This rod swings the moving blade of grass shears whose head turns 90° each way about the rod's own axis. From the point on that axis where head and frame meet, a coupling with an M5 × 0.8 thread begins 6 mm behind and is hinged 18.5 mm behind; a fixed sleeve with a 6.8 mm bore reaches from 8 mm ahead to 6 mm behind; and the blade's ear, a 1.9 mm sheet with a 5.15 mm hole, lies 33.3 mm ahead and 10.65 mm below, with 1.6 mm of free height under it. The ear moves 6.4 mm back in each cut, pulls with up to 340 N and must be pushed forward again; a spring cap stands 5.2 mm left of the axis, the tool works in wet grass, and 100,000 rods are needed a year.

I make the rod from 4.5 mm cold-drawn C45 wire, zinc plated. M5 rolls directly on that size, and the wire stays clear of the sleeve's bore through the whole stroke.

The rod runs along the axis, rises 12° from 12.5 mm ahead, then turns down through a right angle with an 8 mm radius. This leaves 6.7 mm of straight wire above the ear's middle for the jaws that pinch it.

The hook must both pull and push. Under the ear it is spun into a 7 mm head, 1.1 mm high, which fits the free height with 0.35 mm to spare. Above the ear it is pinched to 6 mm, wider than the hole. The wire stays unhardened for this.

The bend is the weak point. It lies 11 mm off the line between hinge and ear: 340 × 11 / 8.9 + 21 = about 440 MPa, and near 550 MPa on the inside. That is close to yield, so the full load must be tested.

CAD program (CadQuery, mm):

```python
"""Pull rod."""

import cadquery as cq
from math import cos, radians, sin, tan

BLADE = 1.9
GROUND = 0.1  # taken off the faces that shear
THIN = BLADE - GROUND
FIXED_Z = -15  # underside of the fixed blade
SHEAR_Z = FIXED_Z + THIN
EAR = (0, -33.3)
LIFT = 1.6
SHOE_Z = SHEAR_Z + LIFT + BLADE
ROD_D, ROD_KINK, ROD_RISE, HOOK_LEAN, ROD_BEND = 4.5, -12.5, 12, 12, 8
ROD_M = 5
ROD_END = 12.5
ROD_THREAD = 8
HOOK_HEAD, HOOK_PLAY, SWAGE = (7, 1.1), 0.15, (6, 1.9, 1.5)  # the hook is headed under the ear; above it, it is pinched to a swell (span, radius, height)
EAR_Z = SHOE_Z - BLADE / 2


def rod_path(tip):
    """The rod's corners in side view, from its thread to a tip that lies so far past the middle of the ear."""
    rise, lean = radians(ROD_RISE), radians(HOOK_LEAN)
    run = (ROD_KINK - EAR[1] + EAR_Z * tan(lean)) / (cos(rise) + sin(rise) * tan(lean))
    return [
        (ROD_END, 0),
        (ROD_KINK, 0),
        (ROD_KINK - run * cos(rise), run * sin(rise)),
        (EAR[1] - tip * sin(lean), EAR_Z - tip * cos(lean)),
    ]


def bent_rod(tip):
    corners = [cq.Vector(*p) for p in rod_path(tip)]
    path = cq.Workplane("YZ").moveTo(corners[0].x, corners[0].y)
    for before, corner, after in zip(corners, corners[1:], corners[2:]):
        back, ahead = (before - corner).normalized(), (after - corner).normalized()
        setback = ROD_BEND / tan(back.getAngle(ahead) / 2)
        start, end = corner + back * setback, corner + ahead * setback
        path = path.lineTo(start.x, start.y).tangentArcPoint((end.x, end.y), relative=False)
    path = path.lineTo(corners[-1].x, corners[-1].y)

    end_plane = cq.Workplane("XZ", origin=(0, ROD_END, 0))
    thread = end_plane.circle(ROD_M / 2).extrude(ROD_THREAD)
    return end_plane.circle(ROD_D / 2).sweep(path).union(thread)


(head, height), (span, swell, above), reach = HOOK_HEAD, SWAGE, BLADE / 2 + HOOK_PLAY

hook_head = (
    cq.Workplane("XY", origin=(*EAR, EAR_Z - reach - height))
    .circle(head / 2)
    .extrude(height)
    .faces("|Z")
    .edges()
    .fillet(0.4)
)

swage = cq.Workplane(
    "XY", origin=(0, EAR[1] + (BLADE / 2 + above) * tan(radians(HOOK_LEAN)), SHOE_Z + above)
).transformed(rotate=(-HOOK_LEAN, 0, 0))
swells = swage.pushPoints([(x * (span / 2 - swell), 0) for x in (-1, 1)]).sphere(swell)
# the marks of the pinching jaws
marks = swage.pushPoints([(0, y * (ROD_D + 1.6 * swell) / 2) for y in (-1, 1)]).sphere(swell)

result = bent_rod(reach + height / 2).union(hook_head).union(swells).cut(marks)
```
